Four suction cups carry a container lid up and down by 275 mm. Their vacuum hose must stay in the machine's hood, above the ceiling, at every height. A rigid pipe that moves with the cups links them to it.

Heights are from the upper face of the cups' manifold, with the lid raised.
- Manifold: 8 mm thick, M8x1 thread right through, with a 1.5 mm deep air groove along its lower face.
- Ceiling's upper face at 129 mm; roof's underside at 435.5 mm.
- On top goes an elbow fitting, 11.5 mm high, with an M5 thread 4 mm long.
- On the way the pipe passes a 40 mm hole whose middle is 7 mm off the pipe's axis.
- Above that it passes the ceiling's opening, 110 x 160 mm, whose nearest edge is 10 mm from the pipe's axis.
- Vacuum to -70 kPa; only the hose's side pull loads it.
- 20 a year.

Lowered by 275 mm, the pipe's top must still be above the ceiling, so it needs at least 129 + 275 = 404 mm. It is 405 mm long. Raised, pipe and elbow end at 416.5 mm, 19 mm under the roof.

Thick-walled stainless 304 tube, 10 mm outside and 4.2 mm inside, suits both ends. The bore is the tapping size for M5, so the fitting's thread is cut 8 mm deep straight into it. The wall leaves enough for an M8x1 nose outside.

The nose is 6 mm long and stops 0.5 mm short of the air groove. Behind its thread, a relief lets the 10 mm shoulder seat squarely on the manifold and hold the pipe upright. Thread sealant makes it tight.

In the 40 mm hole 8 mm remains on the closest side, and in the ceiling's opening 5 mm. Passivating is the only finish.

The model, in build123d:

```python
"""Vacuum lance. Rises and falls with the cups, so that their hose stays up in the hood. Its nose is M8x1, set in thread sealant; its port is M5."""

from build123d import *

LANCE_D, LANCE_BORE, LANCE_NOSE, LANCE_PORT = 10, 4.2, 6, 8
LANCE_L = 405
CUT, MIDDLE = Mode.SUBTRACT, [(0, 0)]
XY = Plane.XY
XZ = Plane.XZ


def boss(d, z0, z1, at=MIDDLE, on=XY, mode=Mode.ADD):
    with BuildSketch(on.offset(z0)) as sketch:
        with Locations(*at):
            Circle(d / 2)
    extrude(sketch.sketch, amount=z1 - z0, dir=on.z_dir, mode=mode)


def holes(d, z0, z1, at=MIDDLE, on=XY):
    boss(d, z0, z1, at, on, CUT)


def turned(outline, mode=Mode.ADD):
    """An outline of (radius, z), revolved about z."""
    with BuildSketch(XZ) as sketch:
        Polygon(*outline, align=None)
    revolve(sketch.sketch, Axis.Z, mode=mode)


with BuildPart() as part:
    r, bore = LANCE_D / 2, LANCE_BORE / 2
    turned([(bore, -LANCE_NOSE), (3.4, -LANCE_NOSE), (4, 0.6 - LANCE_NOSE), (4, -1.5), (3.3, -1.5), (3.3, 0), (r, 0), (r, LANCE_L), (bore, LANCE_L)])
    holes(5, LANCE_L - LANCE_PORT, LANCE_L)

result = part.part
```
